Rain, sun and crop spray must be kept off the electronics on top of a six-armed drone by a cover that comes off often for service. From z = 0 at its rim's plane on the body's centre, nose toward -y, it rests on a flat gasket and clears six arm roots, each 64 x 50 mm with its axis at z = 31 and wrapped in a 2.5 mm rubber collar, which leave it 179 mm out at the sides, 200 at the rear and 203 at the front; electronics reach z = 81 out to 130 mm from the centre, and leads z = 88 near the middle. Four M3 screws enter its sides near (±158, ±104, 11), and the nose carries a 94 x 32 mm camera centred at z = 42, with two M3 screws 48 mm apart and a 5 mm lead in an 8 mm grommet; 500 a year are needed.

A cover this size that lives in the sun and is handled weekly suits moulded ASA. I keep the wall at 2.5 mm and get stiffness from shape: the roof is arched both ways, with a crease along each side and a raised shield in the middle. Under the shield the roof's underside stands at about z = 104, which clears the leads, and it slopes down outside the electronics.

The skirt leans in by 1 degree so that the part draws. The six notches for the collars widen toward the rim for the same reason, and so that the canopy can be lowered over all six roots at once.

The camera needs a flat, upright seat, which the leaning nose doesn't give. I sink a recess there, formed by a slide in the mould, with its screw holes and lead hole in the floor. The gills on the roof are only 0.8 mm deep and let no water through. Side screw holes are drilled in a jig, which avoids four more slides.

The part in CadQuery (millimetres):

```python
"""Canopy. Here z is measured from the ground: the rim's plane, z = 0 in the brief, lies at SKIRT_Z = 624."""

import math
import cadquery as cq

ARM_Z = 655  # the tubes' axes above the ground
ARMS = range(6)  # anticlockwise from +x
ARM_STEP = 60
CLEAR = {3: 3.4, 4: 4.5, 5: 5.5, 6: 6.6}
DRAFT = 1
ROOT_W, ROOT_H, ROOT_CORNER = 64, 50, 7
COLLAR_T = 2.5
WALL_R = (179, 200, 200, 179, 203, 203)  # where each root leaves the canopy
FACET_HALF = 59
SIDE_HALF, SIDE_STEP = 46, (164, 62)
SKIRT_Z, SHELL_WALL, SKIRT_CORNER = 624, 2.5, 9
CROWN_Z, CROWN_R = 723, 1250
CROWN, CREASE, EAVES = (129, 7), (134, 11), (190, 27)  # x, and the drop from the crown
SHIELD = [(0, -138), (76, -76), (76, 115), (0, 87)]
SHIELD_H = 7.5
EDGE_R = 3
GILLS, GILL_X, GILL_SWEEP, GILL_W, GILL_DEPTH = (-51, -13, 25), (99, 126), 14, 7, 0.8
CAMERA_Z = 666
CAMERA_W = 94
CAMERA_H = 32
CAMERA_SCREW_X = 24
CAMERA_HOLE = 8
CANOPY_SCREW_Z = 635
GASKET_T = 2
TOP_Z = ARM_Z + ROOT_H / 2
FLOOR_Z = SKIRT_Z - GASKET_T - SHELL_WALL
Z = cq.Vector(0, 0, 1)


def tan(angle):
    return math.tan(math.radians(angle))


def polar(r, angle, across=0):
    """The point r out along that angle, and so far across it."""
    c, s = math.cos(math.radians(angle)), math.sin(math.radians(angle))
    return (r * c - across * s, r * s + across * c)


def outline(corners, workplane):
    """A closed wire through corners (u, v) or (u, v, radius) on that workplane."""
    points, ends = [cq.Vector(*c[:2]) for c in corners], []
    for k, here in enumerate(points):
        back, on = (points[k - 1] - here).normalized(), (points[(k + 1) % len(points)] - here).normalized()
        radius, half = corners[k][2] if len(corners[k]) > 2 else 0, back.getAngle(on) / 2
        reach = radius / math.tan(half)
        middle = here + (back + on).normalized() * (radius * (1 / math.sin(half) - 1)) if radius else None
        ends.append((here + back * reach, middle, here + on * reach))
    last = ends[-1][2]
    wire = workplane.moveTo(last.x, last.y)
    for start, middle, end in ends:
        if (start - last).Length > 1e-5:
            wire = wire.lineTo(start.x, start.y)
        if middle is not None:
            wire = wire.threePointArc((middle.x, middle.y), (end.x, end.y))
        last = end
    return wire.close()


def mirrored(half):
    """A whole outline from its +x half, which runs from the front to the back."""
    return half + [(-c[0], *c[1:]) for c in reversed(half) if c[0]]


def inset(corners, by, radius=0):
    """An anticlockwise outline moved in; its corners' radius follows."""
    points, out = [cq.Vector(*c[:2]) for c in corners], []
    for k, here in enumerate(points):
        a, b = (here - points[k - 1]).normalized(), (points[(k + 1) % len(points)] - here).normalized()
        moved = here + Z.cross(a + b) * (by / (1 + a.dot(b)))
        out.append((moved.x, moved.y, max(radius - math.copysign(by, a.cross(b).z), 1) if radius else 0))
    return out


def drafted(corners, z, by=0, radius=0, draft=DRAFT):
    """A prism from z[0] to z[1] whose sides lean in."""
    steps = (by, by + abs(z[1] - z[0]) * tan(draft))
    wires = [outline(inset(corners, step, radius), cq.Workplane("XY", origin=(0, 0, h))).val() for step, h in zip(steps, z)]
    return cq.Workplane(obj=cq.Solid.makeLoft(wires, True))


def skirt_plan():
    """The canopy's outline: a facet square to each root, with nose, flanks and tail between them."""
    front = [polar(WALL_R[5], 5 * ARM_STEP, side * FACET_HALF) for side in (-1, 1)]
    rear = [polar(WALL_R[1], ARM_STEP, side * FACET_HALF) for side in (-1, 1)]
    flank = [(SIDE_STEP[0], -SIDE_STEP[1]), (WALL_R[0], -SIDE_HALF), (WALL_R[0], SIDE_HALF), SIDE_STEP]
    return mirrored(front + flank + rear)


def flank_screws():
    """Where the four canopy screws stand on the skirt, and the way that it faces there."""
    plan, out = skirt_plan(), []
    for k in (1, 5, 9, 13):
        a, b = cq.Vector(*plan[k]), cq.Vector(*plan[k + 1])
        way = (b - a).normalized().cross(Z)
        at = (a + b) * 0.5 + Z * CANOPY_SCREW_Z - way * ((CANOPY_SCREW_Z - SKIRT_Z) * tan(DRAFT))
        out.append((at, (way + Z * tan(DRAFT)).normalized()))
    return out


def roof(lift=0):
    """All that lies under the canopy's top: an arched crown, a crease and a sloping eave on each side."""
    top = CROWN_Z + lift
    shift = min(lift, 0) * 0.2
    half = [(CROWN[0] + shift, top - CROWN[1]), (CREASE[0] + shift, top - CREASE[1]), (EAVES[0], top - EAVES[1]), (EAVES[0], FLOOR_Z - 120)]
    axis_z = CROWN_Z - CROWN_R
    return (
        cq.Workplane("XZ")
        .polyline(mirrored(half))
        .threePointArc((0, top), half[0])
        .close()
        .revolve(30, (0, axis_z), (1, axis_z))
        .rotate((0, 0, axis_z), (1, 0, axis_z), -15)
    )


def canopy_form(wall=0):
    """The canopy's outside, or with a wall the room inside it."""
    form = drafted(skirt_plan(), (SKIRT_Z, CROWN_Z + 10), wall, SKIRT_CORNER).intersect(roof(-wall))
    if not wall:
        skirt = form.faces().filter(lambda face: 0 < face.normalAt().z < 0.1)
        form = skirt.edges().filter(lambda edge: edge.BoundingBox().zmin > TOP_Z + 10).fillet(EDGE_R)
    shield = drafted(mirrored(SHIELD), (CROWN_Z - 24, CROWN_Z + 10), wall, 5).intersect(roof(SHIELD_H - wall))
    return form.union(shield)


def gills():
    """Three shallow louvres on each side of the shield."""
    cuts = cq.Workplane("XY", origin=(0, 0, CROWN_Z - 20))
    for side in (-1, 1):
        for y in GILLS:
            corners = [(side * GILL_X[0], y), (side * GILL_X[1], y + GILL_SWEEP), (side * GILL_X[1], y + GILL_SWEEP + GILL_W), (side * GILL_X[0], y + GILL_W)]
            cuts = cuts.polyline(corners).close()
    return cuts.extrude(20).cut(roof(-GILL_DEPTH))


def root_notches(thickness, depth):
    """A gap for each collar, which widens toward its open end."""
    half, top = ROOT_W / 2 + thickness, ARM_Z + ROOT_H / 2 + thickness
    flare = (top - FLOOR_Z) * tan(DRAFT)
    gap = mirrored([(half + flare, FLOOR_Z), (half, top, ROOT_CORNER + thickness)])
    return [
        outline(gap, cq.Workplane("YZ", origin=(WALL_R[k] - depth, 0, 0)))
        .extrude(depth + 5)
        .rotate((0, 0, 0), (0, 0, 1), ARM_STEP * k)
        for k in ARMS
    ]


def nose_y():
    """The floor of the camera's recess."""
    return skirt_plan()[0][1] + (CAMERA_Z + CAMERA_H / 2 - SKIRT_Z) * tan(DRAFT) + 0.2


def nose_recess():
    """The camera's seat, with the holes for its screws and its lead."""
    return (
        cq.Workplane("XZ", origin=(0, nose_y(), CAMERA_Z))
        .slot2D(CAMERA_W + 1, CAMERA_H + 1)
        .extrude(60, taper=-DRAFT)
        .pushPoints([(-CAMERA_SCREW_X, 0), (CAMERA_SCREW_X, 0)])
        .circle(CLEAR[3] / 2)
        .extrude(-2.5)
        .pushPoints([(0, 0)])
        .circle(CAMERA_HOLE / 2)
        .extrude(-2.5)
    )


def canopy_shell():
    shell = canopy_form().cut(canopy_form(SHELL_WALL))
    for notch in root_notches(COLLAR_T, 10):
        shell = shell.cut(notch)
    return shell


canopy = canopy_shell().cut(gills()).cut(nose_recess())
for at, way in flank_screws():
    canopy = canopy.cut(cq.Workplane(cq.Plane(at + way, normal=way * -1)).circle(CLEAR[3] / 2).extrude(6))

result = canopy
```
